- Winds the cable that moves an aircraft's rudder, and houses a slip clutch. 800 a year.
- Datum: shaft axis and the base plate's front face; distances run forward.
- Cable: 1.6 mm, centre line at 24.15 mm radius, with a 4.8 mm ball at mid-length that must not slip. Up to 1.5 turns lie each side at rest; travel is ±0.8 turn.
- Clutch: steel faces at 17 and 26 mm, 35 mm across; two linings, 35 × 22 × 1 mm, run against them and turn with the drum. Springs and washers lie in front.
- Bush on the shaft: 14.03 mm outside, 6.8 mm long, centred at 21.5 mm.
- A 28 mm bearing hub reaches forward to 10.2 mm.
- Guard: posts leave a radius of 25.2 mm; a cap begins at 33.3 mm.
- Load: 207 N in one strand, 5 N m, 500 N clamping. Open to dust.

The clutch fits inside the drum if a web stands between its faces. The web runs from 18 to 25 mm, and a 36 mm pocket opens on each side. The linings are bonded to the web, and the bush is pressed through it.

Outside, a left-hand groove of 3 mm pitch and 1.4 mm depth runs along a 49.4 mm drum. Its eight turns hold the cable at rest and the travel with room to spare. The crests stay 0.5 mm off the posts, too little for the cable to slip through.

The ball sits in a 5 mm seat near the middle of the drum, mostly above the web, and an M3 screw from the front face locks it. That screw hole leaves only 0.8 mm under the groove's root.

I turn it from 6061, with drum, helix, rear pocket and bush seat in one chucking so that they run true. It is anodised.

The model, in FreeCAD:

```python
"""Capstan.

z runs rearward along the shaft axis from the base plate's front face, so places forward of it are negative."""

import math
import FreeCAD as App
import Part
from FreeCAD import Vector

M3 = 3
LEAD_IN = 0.4
DRUM_D, DRUM_FRONT, DRUM_REAR = 49.4, -32.3, -7.5
DRUM_FACE_D, DRUM_BEVEL = 46.2, 0.8  # a bevel at each end, where the groove runs out
NECK_D, NECK_END, NECK_COVE, POCKET_D = 41, -1, 2, 36
WEB_FRONT, WEB_REAR = -25, -18  # the clutch's linings are bonded to these two faces
GROOVE_PITCH, GROOVE_DEPTH, GROOVE_ROOT, GROOVE_FLANK = 3, 1.4, 1, 25  # left-hand helix; one flat-tipped tool chases the flat root
SEAT_Z = -20
SEAT_D = 5
SEAT_SLOT_W, SEAT_SLOT_FLOOR = 2.5, 20.7  # lets the cable dip to the ball
BALL_D = 4.8
BALL_RADIUS = 21.8
BALL_SCREW_RADIUS = 21
SEAT_FLOOR = BALL_RADIUS - BALL_D / 2
BUSH_D = 14


def outline(*points):
    """Straight lines through the given (radius, height) points."""
    return Part.makePolygon([Vector(r, 0, z) for r, z in points])


first = SEAT_Z - GROOVE_PITCH * math.ceil((SEAT_Z - DRUM_FRONT) / GROOVE_PITCH + 0.5)
root, clear = DRUM_D / 2 - GROOVE_DEPTH, DRUM_D / 2 + 0.3
mouth = GROOVE_ROOT / 2 + (clear - root) * math.tan(math.radians(GROOVE_FLANK))
groove = outline(
    (root, first - GROOVE_ROOT / 2),
    (clear, first - mouth),
    (clear, first + mouth),
    (root, first + GROOVE_ROOT / 2),
    (root, first - GROOVE_ROOT / 2),
)
helix = Part.Wire(Part.makeHelix(GROOVE_PITCH, GROOVE_PITCH, DRUM_D / 2, 0, True))
helix.translate(Vector(0, 0, first))
turn = helix.makePipeShell([groove], True, True)

# half section of the drum, from the neck's cove round to the drum's rear face
neck, pocket, bush = NECK_D / 2, POCKET_D / 2, BUSH_D / 2
section = outline(
    (neck, DRUM_REAR + NECK_COVE),
    (neck, NECK_END - LEAD_IN),
    (neck - LEAD_IN, NECK_END),
    (pocket + LEAD_IN, NECK_END),
    (pocket, NECK_END - LEAD_IN),
    (pocket, WEB_REAR),
    (bush + LEAD_IN, WEB_REAR),
    (bush, WEB_REAR - LEAD_IN),
    (bush, WEB_FRONT),
    (pocket, WEB_FRONT),
    (pocket, DRUM_FRONT + LEAD_IN),
    (pocket + LEAD_IN, DRUM_FRONT),
    (DRUM_FACE_D / 2, DRUM_FRONT),
    (DRUM_D / 2, DRUM_FRONT + DRUM_BEVEL),
    (DRUM_D / 2, DRUM_REAR - DRUM_BEVEL),
    (DRUM_FACE_D / 2, DRUM_REAR),
    (neck + NECK_COVE, DRUM_REAR),
)
cove_mid = NECK_COVE * (1 - math.sqrt(0.5))
cove = Part.Arc(
    Vector(neck + NECK_COVE, 0, DRUM_REAR),
    Vector(neck + cove_mid, 0, DRUM_REAR + cove_mid),
    Vector(neck, 0, DRUM_REAR + NECK_COVE),
).toShape()
drum = Part.Face(Part.Wire(section.Edges + [cove])).revolve(Vector(0, 0, 0), Vector(0, 0, 1), 360)

for k in range(math.ceil((DRUM_REAR - first) / GROOVE_PITCH + 0.5)):
    drum = drum.cut(turn.translated(Vector(0, 0, k * GROOVE_PITCH)))

slot = Part.makeBox(DRUM_D / 2, DRUM_D, SEAT_SLOT_W, Vector(SEAT_SLOT_FLOOR, -DRUM_D / 2, SEAT_Z - SEAT_SLOT_W / 2))
drum = drum.cut(slot)
seat = Part.makeCylinder(SEAT_D / 2, DRUM_D / 2, Vector(SEAT_FLOOR, 0, SEAT_Z), Vector(1, 0, 0))
drum = drum.cut(seat)
screw = Part.makeCylinder(M3 / 2, SEAT_Z - DRUM_FRONT, Vector(BALL_SCREW_RADIUS, 0, DRUM_FRONT))
drum = drum.cut(screw)

result = drum
Part.show(result)
```
